- Outer half of the grip that holds a robot's camera mast to an upright rack post.
- Datum: the post's axis, and the lower end of the bracket opposite.
- Post: round, 14 mm in diameter, smooth.
- Opposite half: a bracket 32 mm wide and 61 mm high, grooved for the post, with its flat face 0.5 mm beyond the post's axis. It has M4 threads, 10 mm deep, 11 mm to each side of the axis at heights 6 and 55.
- Mast and camera weigh about 3 kg and hang 47 mm from the post's axis. Turning the camera twists the grip with up to 3 N m.
- The mast must be removable with a hex key.
- Rain and vibration.
- 60 a year.

Only friction keeps the mast from turning round the post, so the clamp must press on the post and not on the bracket. Its flat face stops 0.5 mm short of the post's axis, which leaves a 1 mm gap between the halves when they are tight.

With a modest 1 kN in each of four M4 screws, the grip holds 2 × 0.15 × 4,000 × 0.007 = 8.4 N m, against the 3 N m from the camera.

I mill it from 6061-T6, 32 × 61 mm to match the bracket, and 11.5 mm thick. That leaves 5 mm behind the groove. The full height spreads the mast's overhanging weight along the post. The screw heads sink into counterbores 4.5 mm deep with 7 mm of metal under them, and are reached from the open side.

The part in build123d (millimetres):

```python
"""Mast clamp. The origin is on the mast's axis at ground level: the post's axis is at x = 40, y = -24, and the bracket's lower end at z = 329."""

from math import acos, atan2, cos, degrees, dist, radians, sin
from build123d import *

NY = (0, -1, 0)
CUT = Mode.SUBTRACT
CLEAR = {2.5: 2.9, 3: 3.4, 4: 4.5, 5: 5.5, 6: 6.6, 8: 9}
RACK_X = 110
RACK_Y = (12, 108)
POST_D = 14
MAST_AT = (-150, 132)
MAST_CLAMP = (329, 390)
MAST_CLAMP_SCREWS = [(x, z) for x in (-11, 11) for z in (335, 384)]


def polar(r, angle, centre=(0, 0)):
    return centre[0] + r * cos(radians(angle)), centre[1] + r * sin(radians(angle))


def tangents(circles):
    """The outward normal of the straight that leads from each circle (x, y, r) to the next."""
    return [degrees(atan2(b[1] - a[1], b[0] - a[0]) - acos((a[2] - b[2]) / dist(a[:2], b[:2]))) for a, b in zip(circles, circles[1:] + circles[:1])]


def wrap(*circles):
    """A face of straights and arcs round circles (x, y, r), anticlockwise; a negative radius is hollow, 0 a corner."""
    normals, edges = tangents(circles), []
    for k, (x, y, r) in enumerate(circles):
        come, go, (u, v, s) = normals[k - 1], normals[k], circles[(k + 1) % len(circles)]
        turn = (go - come) % 360 if r > 0 else -((come - go) % 360)
        if r:
            edges.append(Edge.make_three_point_arc(*(polar(r, come + turn * f, (x, y)) for f in (0, 0.5, 1))))
        edges.append(Edge.make_line(polar(r, go, (x, y)), polar(s, go, (u, v))))
    return Face(Wire(edges))


def outline(*corners):
    """A face through corners (x, y) or (x, y, fillet radius), anticlockwise."""
    circles = []
    for k, corner in enumerate(corners):
        here, r = Vector(corner[:2]), corner[2] if len(corner) > 2 else 0
        back, on = ((Vector(c[:2]) - here).normalized() for c in (corners[k - 1], corners[(k + 1) % len(corners)]))
        centre = here + (back + on).normalized() * (r / sin(radians(back.get_angle(on)) / 2)) if r else here
        circles.append((centre.X, centre.Y, r if on.cross(back).Z > 0 else -r))
    return wrap(*circles)


def rect(x0, x1, y0, y1, r=0):
    return outline((x0, y0, r), (x1, y0, r), (x1, y1, r), (x0, y1, r))


def disc(centre, d):
    return Pos(centre) * Face(Wire.make_circle(d / 2))


def pad(sketch, start, end, plane=Plane.XY, mode=Mode.ADD):
    """Extrudes a sketch between two offsets of a plane."""
    extrude(plane.offset(min(start, end)) * sketch, amount=abs(end - start), dir=plane.z_dir, mode=mode)


def pocket(sketch, start, end, plane=Plane.XY):
    pad(sketch, start, end, plane, CUT)


def revolved(profile):
    """The solid that a profile of (diameter, z) sweeps round Z."""
    points = [(d / 2, 0, z) for k, (d, z) in enumerate(profile) if (d, z) != profile[k - 1]]
    return Solid.revolve(Face(Wire.make_polygon(points)), 360, Axis.Z)


def facing(points, way):
    return [Plane(origin=p, z_dir=way).location for p in points]


def holes(points, way, *steps, mouth=0, point=False):
    """Stepped holes (diameter, down to depth) in the face that looks toward way; mouth is a chamfer, point the drill's cone."""
    profile, depth = [], 0
    for d, to in steps:
        profile, depth = profile + [(d, -depth), (d, -to)], to
    tool = revolved([(0, 0), (steps[0][0] + 2 * mouth, 0), (steps[0][0], -mouth), *profile[1:], (0, -depth - 0.3 * steps[-1][0] * point)])
    add([place * tool for place in facing(points, way)], mode=CUT)


MAST_POST = (-RACK_X - MAST_AT[0], RACK_Y[1] - MAST_AT[1])

x, y = MAST_POST
with BuildPart() as clamp:
    pad(rect(x - 16, x + 16, y - 12, y - 0.5), *MAST_CLAMP)
    pocket(disc(MAST_POST, POST_D), *MAST_CLAMP)
    holes([(x + u, y - 12, z) for u, z in MAST_CLAMP_SCREWS], NY, (7.5, 4.5), (CLEAR[4], 12))

result = clamp.part
```
